Needed: the lid of a small gear case that drives a robot vacuum's side brush, 60,000 a year; it also carries the motor on its outside. With the output axis as origin and heights from the case's underside, the motor lies at (−2.0, 20.0), the first gear at (11.9, 18.7) and the second at (13.2, 4.8) mm. The case is open at 17.5 mm and has 6 mm bosses at (25.3, −3.7), (−14.7, 1.3) and (25.8, 23.8). Fixed 2 mm steel pins carry both gears and end at 18 mm; the gears' hubs end at 14.95 and 10.25 mm, and their wheels are 22.7 mm across. The output's 3.74 mm stub ends at 18.8 mm. The motor has a 6.4 mm boss and two M2.5 holes 17 mm apart, square to the line toward the first gear. A jam puts 0.2 N·m on the output, or 18 N on the last mesh.

Shaft distances matter most here, so one moulding holds the motor and the free ends of both pins. PA6 is tough, stands a warm motor face and lets the output's stub run dry in a plain 4 mm hole.

The plate is 1.5 mm thick and follows the gears' outline. Two hollow posts reach down over the pins, 2.4 mm long at the first gear and 7.1 mm at the second. They stop 0.15 mm above the hubs, which sets the end play. Draft widens the longer bore from 2.05 mm at the plate to 2.2 mm at its end, so the second pin bears at the plate and not close to the load. That is enough: even 18 N in the middle of its 17 mm span would bend it by only 0.01 mm.

Two tight holes would fight over any shrinkage. The second pin therefore has a round 2.05 mm hole and locates the lid, while the first runs in a slot with 0.4 mm of travel along the line between them and only sets the angle. Three countersunk screws hold the lid, and the motor's boss sits in a 6.6 mm hole.

ISO 2338 lets an 18 mm pin be 0.5 mm longer, and in holes that ended at 18 mm, such a pin would hold the lid off its case. The round hole and the slot therefore both end at 18.6 mm, 0.1 mm past the longest pin; 0.4 mm of plate still closes them.

CAD program (FreeCAD, mm):

```python
"""Brush cover."""

import math
import FreeCAD as App
import Part
from FreeCAD import Vector

DRAFT = 0.6  # degrees, on moulded walls that give no other
THIN = 1.5  # gear cases
SMALL_CLEAR = 2.4
PINION = (12, 0.5, 0.3)
BRUSH_STAGES = [(PINION, (44, 0.5, -0.3))] * 3
BRUSH_PIN = 18
PIN_SPARE = 0.6  # depth past the pins' ends, as a pin may be 0.5 longer
PIN_SLOT = 0.4
SMALL_FACE = (6.4, 2, 17)
BRUSH_CASE_DEPTH = 17.5
BRUSH_STEP = 4.7


def polar(r, angle, about=(0, 0)):
    return about[0] + r * math.cos(math.radians(angle)), about[1] + r * math.sin(math.radians(angle))


def bearing_to(a, b):
    return math.degrees(math.atan2(b[1] - a[1], b[0] - a[0]))


def stretch(at, toward, travel):
    """The two centres of a slot about a place, which points toward another."""
    return [polar(way * travel / 2, bearing_to(at, toward), at) for way in (-1, 1)]


def centres(stage):
    (z1, module, _), (z2, _, _) = stage
    return module * (z1 + z2) / 2


def tip_r(gear):
    teeth, module, shift = gear
    return module * (teeth / 2 + 1 + shift)


BRUSH_SHAFTS = [(0, 0)]
for _turn in (20, 95, 175):
    BRUSH_SHAFTS = [polar(centres(BRUSH_STAGES[0]), _turn, BRUSH_SHAFTS[0]), *BRUSH_SHAFTS]
HEEL_R = 3
BRUSH_SCREWS = [polar(14.8, -35, BRUSH_SHAFTS[2]), polar(14.8, 175), polar(14.8, 20, BRUSH_SHAFTS[1])]


def belt(circles, z0, z1):
    """The shape of a belt drawn tight round (centre, radius) circles, which are listed anticlockwise."""
    following = circles[1:] + circles[:1]
    leaves = [bearing_to(a, b) - math.degrees(math.acos((ra - rb) / math.dist(a, b)))
              for (a, ra), (b, rb) in zip(circles, following)]
    edges = []
    for k, (centre, r) in enumerate(circles):
        start, end, (after, r_after) = leaves[k - 1], leaves[k], following[k]
        arc = [Vector(*polar(r, start + (end - start) % 360 * t, centre), z0) for t in (0, 0.5, 1)]
        edges.append(Part.Arc(*arc).toShape())
        edges.append(Part.LineSegment(arc[2], Vector(*polar(r_after, end, after), z0)).toShape())
    return Part.Face(Part.Wire(edges)).extrude(Vector(0, 0, z1 - z0))


def disc(d, at, z0, z1):
    return Part.makeCylinder(d / 2, z1 - z0, Vector(*at, z0))


def countersink(at, face, through):
    """For 2.2 countersunk screws whose heads lie flush at the face."""
    return [
        disc(SMALL_CLEAR, at, through, face - 0.9),
        Part.makeCone(SMALL_CLEAR / 2, 2.1, 0.9, Vector(*at, face - 0.9)),
    ]


def gear_room(stages, shafts, z0, z1, grow=0):
    circles = [(shafts[0], 11.6 + grow)]
    circles += [(at, tip_r(wheel) + 0.7 + grow) for (_, wheel), at in zip(stages, shafts[1:])]
    return belt(circles[::-1], z0, z1)


def motor_holes(shafts, face=SMALL_FACE):
    return [polar(face[2] / 2, bearing_to(*shafts[:2]) + turn, shafts[0]) for turn in (90, 270)]


def make_brush_cover():
    depth, top = BRUSH_CASE_DEPTH, BRUSH_CASE_DEPTH + THIN
    pin_floor = BRUSH_PIN + PIN_SPARE
    lean = math.tan(math.radians(DRAFT))
    first, second = BRUSH_SHAFTS[2], BRUSH_SHAFTS[1]
    first_z, second_z = 10.4, 10.4 + BRUSH_STEP

    # lid, screw heels and pin bosses
    cover = gear_room(BRUSH_STAGES, BRUSH_SHAFTS, depth, top, 1.5)
    bodies = [disc(2 * HEEL_R, at, depth, top) for at in BRUSH_SCREWS]
    for at, z in ((first, first_z), (second, second_z)):
        bodies.append(Part.makeCone(2.3 - (depth - z) * lean, 2.3, depth - z, Vector(*at, z)))
    cover = cover.multiFuse(bodies).removeSplitter()

    # screws, output stub and motor seat
    holes = [tool for at in BRUSH_SCREWS for tool in countersink(at, top, depth)]
    holes.append(disc(3.8 + 0.2, (0, 0), depth, top))
    holes.append(disc(SMALL_FACE[0] + 0.2, BRUSH_SHAFTS[0], depth, top))
    holes += [disc(2.7, at, depth, top) for at in motor_holes(BRUSH_SHAFTS)]

    # first pin
    pin_r = 2.05 / 2
    holes.append(Part.makeCone(pin_r + (depth - first_z) * lean, pin_r, depth - first_z, Vector(*first, first_z)))
    holes.append(disc(2.05, first, depth, pin_floor))
    for hole in holes:
        cover = cover.cut(hole)

    # the second pin locates the cover, and the first only clocks it
    bore = Part.makeCone(
        pin_r + (depth - second_z) * lean,
        pin_r - (pin_floor - depth) * lean,
        pin_floor - second_z,
        Vector(*second, second_z),
    )
    bore = bore.rotated(Vector(*second, 0), Vector(0, 0, 1), bearing_to(second, first))
    slot = belt([(at, pin_r) for at in stretch(second, first, PIN_SLOT)], second_z, pin_floor)
    return cover.cut(bore).cut(slot).removeSplitter()


result = make_brush_cover()
Part.show(result)
```
